Job: set the angle of a plate rack on a robot's deck. A central locator, standing 5 mm above the pads, already fixes the rack's place; this pin enters a second hole made for 6.5 mm, 74 mm away.

Heights are from the top of the pad the rack rests on.
- The rack's floor is 5 mm thick. Plates pass 6.8 mm from the pin's axis above it.
- The pad is 2 mm thick, with a 4.5 mm bore and a 90° countersink 7.5 mm across at its top. Pad and deck must be clamped down by this pin.
- An M4 thread starts at −5 and is 10 mm deep.

A full rack of 30 N can be shoved against it. Operators lower racks half blind, many times a day. Wet wiping. We need 1,200 a year.

The rack should find this pin before the central locator, so it stands 11 mm high against the locator's 5. Its upper half narrows in a curve to a 2.4 mm tip, which catches the hole when the rack comes down crooked. The straight part is 6.5 mm in diameter and reaches 5.5 mm up, past the rack's floor. Plates clear it by 3.5 mm.

Below, a 45° cone seats in the pad's countersink, centres the loose pad on the pin and clamps pad and deck; the thread sets the pin's own place. An M4 thread runs to −11, so 6 mm are engaged. A 3.1 mm neck lets the thread run out. If the cone gave no support, 30 N at the floor's top would put 30 × 9 / 2.9 = 93 MPa in that neck.

It is turned from 420 stainless and hardened against wear. There is no head to grip, so a 2 mm cross hole takes a bar for tightening.

The part in CadQuery (millimetres):

```python
"""Rack pin. z = 0 is the pad's top; its cone seats in the pad's countersink."""

import cadquery as cq

PAD_SINK = 7.5
PIN_D, PIN_H, PIN_THREAD = 6.5, 11, 11

PIN_NOSE_R, PIN_NOSE_L, PIN_NECK_D, PIN_NECK = 1.2, 5.5, 3.1, 4
PIN_TOMMY_D, PIN_TOMMY_Z = 2, 3

r, neck = PIN_D / 2, PIN_NECK_D / 2
pin = (
    cq.Workplane("XZ")
    .moveTo(0, PIN_H)
    .lineTo(0, -PIN_THREAD)
    .lineTo(1.5, -PIN_THREAD)
    .lineTo(2, 0.5 - PIN_THREAD)
    .lineTo(2, -PIN_NECK)
    .lineTo(neck, -PIN_NECK)
    .lineTo(neck, neck - PAD_SINK / 2)
    .lineTo(r, r - PAD_SINK / 2)
    .lineTo(r, PIN_H - PIN_NOSE_L)
    .tangentArcPoint((PIN_NOSE_R, PIN_H), relative=False)
    .close()
    .revolve(360, (0, 0, 0), (0, 1, 0))
)
tommy = cq.Workplane("YZ", origin=(0, 0, PIN_TOMMY_Z)).circle(PIN_TOMMY_D / 2).extrude(PIN_D, both=True)

result = pin.cut(tommy)
```
